Before each round someone has to draw a small spring-loaded hook open with one finger, while the thumb of the same hand presses the hook's carrier down. This is the finger's grip. One is needed a year.

- It is held on the front face of the hook's flat web by an M3 screw, which stands 3.8 mm out of the web. The nut on it is 2.4 mm high and 5.5 mm across flats.
- The screw is 52 mm below the hook's pivot. The hook's spring presses with 2.2 N, 11.5 mm from the pivot. After 12 degrees the hook comes against a fixed stop.
- A door passes 2.4 mm behind the web, so everything has to stay in front.
- In front and below there is free space.
- The hook snaps shut quickly, so added mass should be small.

The pull is 2.2 × 11.5 / 52 = 0.5 N, so thin wire is plenty, and it adds hardly any mass to a hook that snaps shut. The screw leaves 3.8 − 2.4 = 1.4 mm under the nut. I take 1 mm stainless 304 wire, spring-hard, bent in one piece and all in one plane, so it lies flat against the web and stays in front of it.

An open eye of 270 degrees, 3.2 mm inside, goes round the screw. A straight stem of 12 mm leads down from it, so the finger works below the nut. The ring then curls away to the other side of the stem. It is 19 mm inside, wide enough for a fingertip.

The ring covers 320 degrees, and its end needs no joint. Its middle lies 17 mm from the screw, so at 0.5 N the wire is stressed to about 0.5 × 17 / 0.098 = 87 N/mm². Once the hook is against its stop, though, a finger easily pulls ten times as hard. That gives 5 × 17 / 0.098 = 867 N/mm², which would bend soft 304 for good, as it yields at about 200 N/mm². Spring-hard wire of this size has a tensile strength of about 1700 N/mm² and springs back.

The part in CadQuery (millimetres):

```python
"""Cocking loop. As it hangs on the hook, +x is up and +y points to the web, which it touches at y = 0.5.
The origin is the wire's end at the eye; the screw's axis runs along y, through x = 2.1 and z = 0."""

import math

import cadquery as cq

LOOP_WIRE = 1
LOOP_EYE_R = 2.1
LOOP_STEM = 12
LOOP_R = 10


def on_loop(angle):
    """The point of the loop's centre line, in x and z, so many degrees past the stem."""
    a = math.radians(angle)
    return (
        LOOP_EYE_R - LOOP_STEM - LOOP_R * math.sin(a),
        -LOOP_EYE_R - LOOP_R + LOOP_R * math.cos(a),
    )


eye_mid = LOOP_EYE_R * math.sqrt(0.5)

path = (
    cq.Workplane("XZ")
    .moveTo(0, 0)
    .threePointArc((LOOP_EYE_R + eye_mid, eye_mid), (LOOP_EYE_R, -LOOP_EYE_R))
    .lineTo(*on_loop(0))
    .threePointArc(on_loop(160), on_loop(320))
    .wire()
)

result = cq.Workplane("XY").circle(LOOP_WIRE / 2).sweep(path)
```
